- Upright plate, one on each side of a quadcopter's front bay, that ties roof to deck.
- Datum: the middle of the bay's height, above the centre of the deck's slot; x aft, y up.
- The deck's top is at y −12.5 and the roof's underside at y 12.5. Each has a slot 12.2 × 2.2 mm centred on x 0; the deck is 3 mm thick and the roof 1.5 mm.
- A soft camera guard bears on the front edge and expects it at x −6.
- A 3.5 mm column stands at x 18.1.
- A second camera may be fitted between the pair by M2 side screws at mid-height, adjustable fore and aft by 6 mm.
- In a full-thrust climb the roof presses down with up to 7 N, shared with the columns; in a crash it is also pushed fore and aft.
- Outdoors; low mass. 2,000 a year.

Stress hardly matters in flight: even all 7 N on one plate's shoulder, about 5 mm², is 1.4 MPa. What counts is a good fit in the slots, so the plate is 2 mm 7075-T6 with 0.2 mm of play, cut flat by laser.

The tabs are as deep as their plates, 3 mm below and 1.5 mm above, and end flush. The front edge runs straight from tab to tab, as a face for the camera guard. Only the rear has shoulders. They reach 4 mm past the tabs, stand on the deck and carry the roof, with a round relief in each corner so that they seat fully. Between them the rear edge draws in by 2 mm, well clear of the column.

A 9 × 2.2 mm slot at mid-height gives the second camera's screws 7 mm of travel. Two windows of 9 × 4 mm save weight.

The model, in build123d:

```python
"""Side plate. Lies flat: x runs aft and y upward, from the middle of the bay."""

from build123d import *

CHASSIS_T = 3
COLUMN_L = 25
TOP_T = 1.5
M2_CLEAR = 2.2
SIDE_T = 2
TAB_L = 12
TAB_RELIEF = 1.1
SIDE_L, SIDE_WAIST = 14, 2
SIDE_SLOT, SIDE_WINDOW, SIDE_WINDOW_Z = (9, M2_CLEAR), (9, 4), 6.5  # the slot takes a second camera's M2 screws


def outline(corners):
    """A face through corners (x, y, radius)."""
    with BuildSketch() as sketch:
        Polygon(*[corner[:2] for corner in corners], align=None)
        for x, y, radius in corners:
            if radius:
                fillet(sketch.vertices().sort_by_distance((x, y, 0))[0], radius)
    face = sketch.face()
    return face if face.normal_at().Z > 0 else -face


front, rear, half_h = -TAB_L / 2, SIDE_L - TAB_L / 2, COLUMN_L / 2
lower = [(front, -half_h, 0), (rear + SIDE_WAIST, -half_h, 0.5), (rear + SIDE_WAIST, 3 - half_h, 2), (rear, 7 - half_h, 3)]
web = outline(lower + [(x, -y, radius) for x, y, radius in reversed(lower)])
with BuildPart() as plate:
    with BuildSketch():
        add(web)
        with Locations((0, half_h)):
            Rectangle(TAB_L, TOP_T, align=(Align.CENTER, Align.MIN))
        with Locations((0, -half_h)):
            Rectangle(TAB_L, CHASSIS_T, align=(Align.CENTER, Align.MAX))
        with Locations([((TAB_L + TAB_RELIEF) / 2, y) for y in (half_h, -half_h)]):
            Circle(TAB_RELIEF / 2, mode=Mode.SUBTRACT)
        with Locations((front + SIDE_L / 2, 0)):
            SlotOverall(*SIDE_SLOT, mode=Mode.SUBTRACT)
        with Locations([(front + SIDE_L / 2, y) for y in (SIDE_WINDOW_Z, -SIDE_WINDOW_Z)]):
            RectangleRounded(*SIDE_WINDOW, 1.5, mode=Mode.SUBTRACT)
    extrude(amount=SIDE_T)

result = plate.part
```
